- Flameproof housing of a zoom camera, outdoors.
- Datum: the tilt axis on the lens axis; z forward.
- Camera insert: slides in from behind, 71.7 mm round.
- Front bezel: seats at z 100; M82 × 1.5 spigot 14 long, with an O-ring in its first 3 mm.
- Rear cover: seats at z -100; spigot 72.92 × 19, four M3 screws on an 82.5 circle.
- Mount, from one side at z 0: a 36 mm sleeve with a 42 mm ring, whose inner face is 40.5 from the lens axis.
- Sunshield: two 9.5 mm posts on top at z ±64. Earth boss: 22.2 mm, at z -76, opposite the mount.
- Wiper housing below; its 3 mm lead enters at z 14.
- Loads: internal explosion, taken as 1 MPa; 150 N down at the front. Screw holes keep 3 mm of wall.
- 100 a year.

A round tube suits both the explosion load and the lathe. It is turned from 6061-T6 tube, 200 mm long, and its ends are bored and threaded only after the outside pieces have been welded on, so that welding can't distort the flame paths.

The insert sets the bore at 72 mm. The outside is 92 mm: at the rear this leaves 3.25 mm on either side of each M3 hole. The wall behind the front thread is 4.75 mm, where 1 MPa gives a hoop stress of about 9 MPa.

The mount enters a 36.2 mm hole with a 42.2 mm step, so its ring is located before welding. The posts and the earth boss stand in blind seats 2 and 2.5 mm deep, and no hole goes through the wall for them. The only other opening is 8 mm, for the wiper's lead. At the front a plain mouth, 0.8 mm wider than the thread, receives the O-ring.

The part in build123d (millimetres):

```python
"""Zoom tube."""

from math import cos, radians, sin
from build123d import *

def ring(d, count, start=0):
    """Points evenly spaced on a pitch circle."""
    return [(d / 2 * cos(radians(start + k * 360 / count)), d / 2 * sin(radians(start + k * 360 / count))) for k in range(count)]


PITCH = {3: 0.5, 4: 0.7, 5: 0.8, 6: 1, 8: 1.25, 10: 1.5, 12: 1.75}
CORE = {3: 2.5, 4: 3.3, 5: 4.2, 6: 5, 8: 6.8, 10: 8.5, 12: 10.2}
GROOVES = {1.5: (2, 1.2), 2: (2.65, 1.6), 3: (4, 2.3)}  # an O-ring's cord: width and depth of its groove
CORD = 2
CAMERA_X = 140
SPIGOT_L = 19
SLEEVE_D = 36
COLLAR_D = 42
COLLAR_X = 82
COLLAR_RING = (10, 17.5)
TUBE_D = 92
TUBE_BORE = 72
TUBE_HALF = 100
BEZEL_THREAD = 82
BEZEL_SPIGOT = 14
BEZEL_RELIEF, BEZEL_NECK = 3, 2.4  # the relief behind a bezel's thread holds its O-ring: its length, and how much smaller its diameter is than the thread's
LOCK_MOUTH = 2
EARTH_Z = -76
EARTH_D = 22.225
EARTH_SEAT = 2.5
REAR_SEAT, REAR_SCREWS = 73, ring(82.5, 4, 45)
SHIELD_SCREWS = (64, -64)
SHIELD_SEAT_D = 9.6
SHIELD_SEAT = 2
WIPER_CABLE_Z = 14
WIPER_LEAD_HOLES = (5, 8)
BEZEL_MOUTH = 2 * GROOVES[CORD][1] - BEZEL_NECK  # a housing's mouth is this much wider than its thread
DOWN = (Align.CENTER, Align.CENTER, Align.MAX)


def profile(points, plane=Plane.XY):
    """A closed outline. A third number rounds that corner, or chamfers it if negative."""
    with BuildSketch(plane) as sketch:
        with BuildLine():
            Polyline(*[p[:2] for p in points], close=True)
        make_face()
        for x, y, size in (p for p in points if len(p) == 3 and p[2]):
            corner = sketch.vertices().sort_by_distance((x, y, 0))[0]
            fillet(corner, size) if size > 0 else chamfer(corner, -size)
    return sketch.sketch


def turned(*points):
    """Half section of a round piece, from diameters and heights. A third number chamfers that edge, or rounds it if negative."""
    return profile([(p[0] / 2, p[1], -p[2] if len(p) == 3 else 0) for p in points], Plane.XZ)


def under(z):
    """A face at that height which looks down; x runs as usual and y is reversed."""
    return Plane((0, 0, z), (1, 0, 0), (0, 0, -1))


def holes(face, points, d, depth):
    with Locations(face):
        with Locations(*points):
            Cylinder(d / 2, depth, align=DOWN, mode=Mode.SUBTRACT)


def tapped(face, points, m, depth):
    holes(face, points, m, depth)
    holes(face, points, CORE[m], depth + 2 * PITCH[m])


def tube_face(x, y):
    """The side of a camera tube that looks toward (x, y); its own x runs forward."""
    return Plane((x * TUBE_D / 2, y * TUBE_D / 2, 0), (0, 0, 1), (x, y, 0))


def bezel_socket(thread, top, bore, land=0):
    """A housing's open end: a plain mouth for the O-ring, the thread, and its relief. This tube has no land for a radial locking screw; with one, the entry would be wider."""
    seat, wide = top - land, thread + LOCK_MOUTH
    mouth, end = seat - BEZEL_RELIEF, seat - BEZEL_SPIGOT
    entry = [(wide, top, 0.3), (wide, seat + 1), (thread + BEZEL_MOUTH, seat)] if land else [(thread + BEZEL_MOUTH, top, 0.3)]
    return [*entry, (thread + BEZEL_MOUTH, mouth), (thread, mouth), (thread, end), (thread + 0.5, end), (thread + 0.5, end - 3), (bore, end - 3)]


def camera_tube(toward_column):
    seat, side = SPIGOT_L + 1 - TUBE_HALF, tube_face(toward_column, 0)
    with BuildPart() as tube:
        revolve(turned((REAR_SEAT, -TUBE_HALF, 0.8), (TUBE_D, -TUBE_HALF, 0.3), (TUBE_D, TUBE_HALF, 0.3), *bezel_socket(BEZEL_THREAD, TUBE_HALF, TUBE_BORE),
                       (TUBE_BORE, seat), (REAR_SEAT, seat)), Axis.Z)
        holes(side, [(0, 0)], SLEEVE_D + 0.2, TUBE_D / 3)
        holes(side, [(0, 0)], COLLAR_D + 0.2, COLLAR_X + COLLAR_RING[1] - CAMERA_X + TUBE_D / 2)
        holes(tube_face(0, 1), [(z, 0) for z in SHIELD_SCREWS], SHIELD_SEAT_D, SHIELD_SEAT)
        holes(tube_face(-1, 0), [(EARTH_Z, 0)], EARTH_D + 0.2, EARTH_SEAT)
        tapped(under(-TUBE_HALF), REAR_SCREWS, 3, 8)
    return tube.part


with BuildPart() as tube:
    add(camera_tube(1))
    holes(tube_face(0, -1), [(WIPER_CABLE_Z, 0)], WIPER_LEAD_HOLES[1], TUBE_D / 4)

result = tube.part
```
